After washing, a flexible blade wipes the pane dry on a robot that hangs in front of a facade. Fifty robots are built each year, with one blade in each; it should be easy to renew.

Requirements:
- It fits a rail 990 mm long with a T slot in its edge. The mouth is 3.2 mm wide and 4 mm deep; the chamber behind is 6 mm wide and 5 mm deep. Caps close both ends of the slot.
- At work the rail's edge stops 9.7 mm from the glass, and the blade leans 24° from square to it.
- The blade must bend by about 2 mm there, so that it follows small errors.
- Pressing force: 15 N over the whole length.
- Water, cleaning solution, sun and frost.

The section is the same along 990 mm, so it is extruded and cut to length. EPDM stands sun, frost and cleaning solution.

A T-shaped root holds it without glue. The head is 5.8 mm wide and 4.8 mm deep in the 6 × 5 mm chamber, and the neck is 3 mm thick in the 3.2 mm mouth. It slides in from one end, and the rail's caps keep it there, so a worn blade is pulled out and replaced.

The blade stands out 13 mm. Leaning 24°, it would reach 13 × cos 24° = 11.9 mm, but the glass is 9.7 mm away, so it must bend until its edge is 2.2 mm nearer the rail. Its end must turn by about 26° (0.45 rad) and then stands 8.5 mm to the side of its root. EPDM of 60 Shore A has an E of about 4 MPa, but so wide a strip cannot narrow as it bends, which makes it a third stiffer: 5.33 MPa. If the lip were as thick as the neck, with I = 990 × 3³ / 12 = 2230 mm⁴, this would take 2 × 5.33 × 2230 × 0.45 / (13 × 8.5) = 97 N instead of 15 N; wiping friction of 0.5 helps the bend, but would still leave 62 N. A taper over the last 3 mm is too short to change this. So the part outside the rail is 1.8 mm thick, tapering to 0.6 mm over the last 3 mm; the neck in the mouth stays 3 mm. The force falls with the cube of the thickness, to 62 × (1.8 / 3)³ = 13 N at that friction and 97 × (1.8 / 3)³ = 21 N without any. The 15 N lie between, at a friction of about 0.35. The section is symmetrical, so the blade can be turned over for a second edge.

CAD program (build123d, mm):

```python
"""Squeegee blade."""

from build123d import *

WIPER_Y = 495
BLADE_REACH = 13
BLADE_T = 3  # the neck, in the rail's mouth
LIP_T = 1.8  # outside the rail, thin enough to bend under 15 N


def outline(points, r=0):
    """A face through points, its corners rounded."""
    face = Face(Wire.make_polygon(points))
    face = face if face.normal_at().Z > 0 else -face
    return face.fillet_2d(r, face.vertices()) if r else face


half = [(-BLADE_REACH, 0.3), (3 - BLADE_REACH, LIP_T / 2), (0, LIP_T / 2), (0, BLADE_T / 2), (4.1, BLADE_T / 2), (4.1, 2.9), (8.9, 2.9)]
with BuildPart() as blade:
    extrude(Plane.XZ * outline([(x, -z) for x, z in half] + half[::-1]), WIPER_Y, both=True)

result = blade.part
```
